A metering cabinet's control console needs its sloping desk, top and rear wall. Positions are from the floor under the middle of the front: x right, y back, z up. The console's walls are 700 mm wide with front corners of radius 32. The finished outside rises from z 775 at the front at 30° to z 910 at y 234, then runs level to y 290; the walls end one sheet thickness, 1.52 mm, inside that line. The deck is at z 478.7. On the slope, measured up from its front edge, go a touchscreen (cut-out 192 x 138, centre x -202, 133 up) and a button plate 205 x 146 (centre x 195, 131 up, M4 screws ±93, ±64). A lamp with a 20 mm stem stands at x 313, y 262. The rear carries 6 kg of electrics at x ±268, z 557 and 727, a hose guide at x 93 and 143, z 850, hose clips at (-188, 849) and (-267, 690), a 32 mm cable bush at (0, 815) and a 16 mm socket at (326, 520). 150 a year.

Three flat faces in a row suit one sheet with two bends: 90° at the rear edge and 30° where the slope begins. One sheet leaves no seam across the top, where resin or solvent could get in. I use 1.52 mm DC01, cut by laser with every opening in the flat and then folded.

The sheet is welded to the console's walls and the deck. Its front corners are rounded to 34 mm to follow the walls.

An M4 thread in 1.52 mm has only about two turns. So the button plate, hose guide and clips get 5.4 mm holes for clinch nuts, and the electrics get four 7.1 mm holes for pressed standoffs. The 6 kg is only about 15 N on each.

Behind the button plate the opening is 160 x 101 mm. It clears the buttons' bodies and leaves 22.5 mm of sheet all round under the plate. The screen's cut-out is exactly the size it asks for, and its bezel hides the edge.

CAD program (build123d, mm):

```python
"""Console top."""

import math
from functools import cache
from build123d import *

UP = (0, 0, 1)
RIGHT = (1, 0, 0)
BACK = (0, 1, 0)
HANG = (Align.CENTER, Align.CENTER, Align.MAX)
CUT = Mode.SUBTRACT


def grid(xs, ys, zs):
    """All points of a hole pattern; each coordinate is a number or several."""
    xs, ys, zs = [v if isinstance(v, (tuple, list, range)) else (v,) for v in (xs, ys, zs)]
    return [(x, y, z) for x in xs for y in ys for z in zs]


def both(v, about=0):
    return (about - v, about + v)


GA16 = 1.52
GA12 = 2.66
CLINCH_HOLE, STANDOFF_HOLE = {4: 5.4, 6: 8.7}, 7.1  # for clinch nuts, and M4 clinch standoffs
BUNDLE_D = 34
CAB_W = 700
CAB_R = 32
SEAM_Z = 476
DECK_Z = SEAM_Z + GA12
CONSOLE_FRONT_Z, CONSOLE_TOP_Z, CONSOLE_D, CONSOLE_ANGLE = 775, 910, 290, 30
CONSOLE_KNEE = (CONSOLE_TOP_Z - CONSOLE_FRONT_Z) / math.tan(math.radians(CONSOLE_ANGLE))
SLOPE = Plane((0, 0, CONSOLE_FRONT_Z), (1, 0, 0), (0, -math.sin(math.radians(CONSOLE_ANGLE)), math.cos(math.radians(CONSOLE_ANGLE))))
SCREEN_AT = (-202, 133, 0)
SCREEN_CUT = (192, 138)
KEYS_AT = (195, 131, 0)
KEYS = (205, 146)
KEY_SCREWS = (93, 64)
LAMP_AT = (313, 262, CONSOLE_TOP_Z)
CAB_LINK_AT = (326, CONSOLE_D, 520)
BULKHEAD_HOLE = 16.2
PANEL_AT = (0, CONSOLE_D, 642)
PANEL_HOLES = (268, 85)
BUNDLE_HOLE = (-290, 322, 52)
WALL_HOLE = (0, 815, 32)
SLACK_R = 3 * BUNDLE_D
HUMP_Z = 770
CLIP_OUT = 23
GUIDE_AT = (BUNDLE_HOLE[0] + 4 * SLACK_R, 326, 870)
GUIDE_SCREWS = grid(both(25, GUIDE_AT[0]), CONSOLE_D, GUIDE_AT[2] - 20)
CLIP_SCREWS = [(BUNDLE_HOLE[0] + SLACK_R, CONSOLE_D, HUMP_Z + SLACK_R - CLIP_OUT), (BUNDLE_HOLE[0] + CLIP_OUT, CONSOLE_D, 690)]


def at(points, way=UP, across=None):
    """Places at the points, with their z along way."""
    return [Location(Plane(p, across or (RIGHT if abs(way[0]) < 0.9 else BACK), way)) for p in points]


def shifted(points, x=0, y=0, z=0):
    return [(p[0] + x, p[1] + y, p[2] + z) for p in points]


def drill(points, way, d, depth, lead=0):
    """Holes whose mouths lie at the points and look along way; lead is a chamfer of the mouth."""
    with Locations(*at(points, way)):
        Cylinder(d / 2, depth, align=HANG, mode=CUT)
        if lead:
            Cone(d / 2, d / 2 + lead, lead, align=HANG, mode=CUT)


def window(point, way, size, depth, radius=0.5):
    with BuildSketch(Plane(at([point], way)[0])) as sketch:
        RectangleRounded(*size, radius)
    extrude(sketch.sketch, amount=-depth, mode=CUT)


def folded(plane, path, t, radius=None):
    """The section of a sheet that lies t to the left of the path; radius is inside the bends, one for all or one each."""
    corners = [Vector(*p) for p in path]
    ways = [(b - a).normalized() for a, b in zip(corners, corners[1:])]
    lefts = [Vector(-w.Y, w.X) for w in ways]
    inner = [p + (a + b) * (t / (1 + a.dot(b))) for p, a, b in zip(corners, lefts[:1] + lefts, lefts + lefts[-1:])]
    radii = radius if isinstance(radius, tuple) else (radius or t,) * (len(path) - 2)
    outline = corners + inner[::-1]
    with BuildSketch(plane) as section:
        Polygon(*(outline if ways[0].cross(lefts[0]).Z > 0 else outline[::-1]), align=None)
        for k, r in enumerate(radii, 1):
            hollow, crest = (inner[k], corners[k]) if ways[k - 1].cross(ways[k]).Z > 0 else (corners[k], inner[k])
            fillet(section.vertices().sort_by_distance(hollow)[0], r)
            fillet(section.vertices().sort_by_distance(crest)[0], r + t)
    return section.sketch


CONSOLE_LINE = [(CONSOLE_D, DECK_Z), (CONSOLE_D, CONSOLE_TOP_Z), (CONSOLE_KNEE, CONSOLE_TOP_Z)]
KEY_PLATE_SCREWS = grid(both(KEY_SCREWS[0]), both(KEY_SCREWS[1]), 0)
PANEL_SCREWS = grid(both(PANEL_HOLES[0]), both(PANEL_HOLES[1]), 0)
PANEL_POSTS = [(x, CONSOLE_D, PANEL_AT[2] + z) for x, z, _ in PANEL_SCREWS]


@cache
def make_console_top():
    slope, normal = SLOPE.from_local_coords, tuple(SLOPE.z_dir)
    over = GA16 * math.tan(math.radians(CONSOLE_ANGLE))
    with BuildPart() as top:
        nose = slope((0, -over, 0))
        extrude(folded(Plane.YZ, CONSOLE_LINE + [(nose.Y, nose.Z)], GA16), amount=CAB_W / 2, both=True)
        fillet(top.edges().filter_by(Axis((0, 0, 0), normal)).sort_by(Axis.Y)[:2], CAB_R + 2)
        window(slope(SCREEN_AT), normal, SCREEN_CUT, GA16)
        window(slope(KEYS_AT), normal, (KEYS[0] - 45, KEYS[1] - 45), GA16, 5)
        drill([slope(p) for p in shifted(KEY_PLATE_SCREWS, *KEYS_AT)], normal, CLINCH_HOLE[4], GA16)
        drill([LAMP_AT], UP, 20.5, GA16)
        drill(PANEL_POSTS, BACK, STANDOFF_HOLE, GA16)
        drill([(WALL_HOLE[0], CONSOLE_D, WALL_HOLE[1])], BACK, WALL_HOLE[2], GA16)
        drill([CAB_LINK_AT], BACK, BULKHEAD_HOLE, GA16)
        drill(GUIDE_SCREWS + CLIP_SCREWS, BACK, CLINCH_HOLE[4], GA16)
    return top.part


result = make_console_top()
```
